We need 1,500 a year of a small return spring for a surgical needle holder. It sits on one handle and works against a second spring on the other; together they reopen the jaws.

The second spring ends in a tongue: shoulders 3.8 mm wide, then a neck 2.0 wide and 2.6 long, then a cross-head 3.4 wide and 2.1 long. Your part must let the neck through, take the push of the shoulders, and keep the head captive until someone twists it out for cleaning.

From its M1.6 screw's axis at the seat, the two meet at rest 23.5 mm toward the jaws and 14.2 mm off, 66 degrees apart. The seat is flat and 4.1 mm wide. On closing, the spring is pressed down toward it and may be bent straight. The fingers should feel at most 1 N from the pair. Expect washing and steam at 134 °C.

The tongue decides the end of this leaf. A window 2.2 mm wide clears the 2.0 mm neck but not the 3.4 mm head, and its 4.2 mm length lets the head through once turned. It starts 1.3 mm short of the crossing point.

At 3.8 mm overall width, a web 0.8 mm wide is left on each side, over five times the strip's thickness, so it cuts cleanly by laser. Beyond the window 2.4 mm of strip closes the end, with 1 mm corner radii.

The material is full-hard 301 spring strip, 0.15 mm thick. It is rolled to 19.5 mm radius and at rest sits at 21 mm over 51 degrees, which carries the straight end up to the meeting point. Bent straight, the curve sees 193,000 × 0.075/19.5 = 742 MPa against a yield of at least 965. A 1.7 mm hole takes the screw, in a flat foot clear of the bend.

The part in FreeCAD (millimetres):

```python
"""Slotted leaf."""

from math import radians, sin

import FreeCAD as App
import Part
from FreeCAD import Vector

OPEN = 11.8  # degrees between the handles at rest
GRIP_SIDE = 3.9
FLUTE_DEEP = 0.4
CLEAR = 1.7
LEAF_X, LEAF_W, LEAF_FOOT, LEAF_R, LEAF_ANGLE = 157.5, 3.8, 2, 21, 51
LEAF_T = 0.15
WINDOW_W, WINDOW_L, WINDOW_BACK = 2.2, 4.2, 1.3
SLOTTED_TIP = 5.3
TIP_CORNER = 1
CORNER = 0.3
X, Y, Z = Vector(1, 0, 0), Vector(0, 1, 0), Vector(0, 0, 1)
LEAF_SEAT = App.Placement(Vector(LEAF_X, FLUTE_DEEP, 0), App.Rotation(X, 90)) * App.Placement(
    Vector(0, 0, 0), App.Rotation(Z, 180)
)
UPPER = App.Placement(Vector(0, 0, GRIP_SIDE), App.Rotation(Z, OPEN / 2))


def along_leaf(angle):
    """The middle of the strip, so many degrees round a leaf's curve."""
    centre = App.Placement(Vector(LEAF_FOOT, 0, LEAF_T / 2 + LEAF_R), App.Rotation(Y, -angle))
    return centre * App.Placement(Vector(0, 0, -LEAF_R), App.Rotation())


LEAF_END = along_leaf(LEAF_ANGLE)
CROSSING = (UPPER * LEAF_SEAT * LEAF_END).Base.y / sin(radians(LEAF_ANGLE + OPEN / 2))  # along the straight ends


def upright_edges(shape):
    return [e for e in shape.Edges if e.BoundBox.ZLength > LEAF_T / 2]


def slotted_end():
    window = Part.makeBox(
        WINDOW_L, WINDOW_W, 2 * LEAF_T, Vector(CROSSING - WINDOW_BACK, -WINDOW_W / 2, -LEAF_T)
    )
    window = window.makeFillet(CORNER, upright_edges(window))
    strip = Part.makeBox(CROSSING + SLOTTED_TIP, LEAF_W, LEAF_T, Vector(0, -LEAF_W / 2, -LEAF_T / 2))
    tip = [e for e in upright_edges(strip) if e.BoundBox.XMin > CROSSING]
    return strip.makeFillet(TIP_CORNER, tip).cut(window)


end = slotted_end()
end.Placement = LEAF_END

foot = (
    Part.makeCylinder(LEAF_W / 2, LEAF_T)
    .fuse(Part.makeBox(LEAF_FOOT, LEAF_W, LEAF_T, Vector(0, -LEAF_W / 2, 0)))
    .cut(Part.makeCylinder(CLEAR / 2, 3 * LEAF_T, Vector(0, 0, -LEAF_T)))
)
section = Part.Face(
    Part.makePolygon(
        [
            Vector(LEAF_FOOT, -LEAF_W / 2, 0),
            Vector(LEAF_FOOT, LEAF_W / 2, 0),
            Vector(LEAF_FOOT, LEAF_W / 2, LEAF_T),
            Vector(LEAF_FOOT, -LEAF_W / 2, LEAF_T),
            Vector(LEAF_FOOT, -LEAF_W / 2, 0),
        ]
    )
)
curve = section.revolve(Vector(LEAF_FOOT, 0, LEAF_T / 2 + LEAF_R), Vector(0, -1, 0), LEAF_ANGLE)

result = foot.fuse(curve).fuse(end).removeSplitter()
Part.show(result)
```
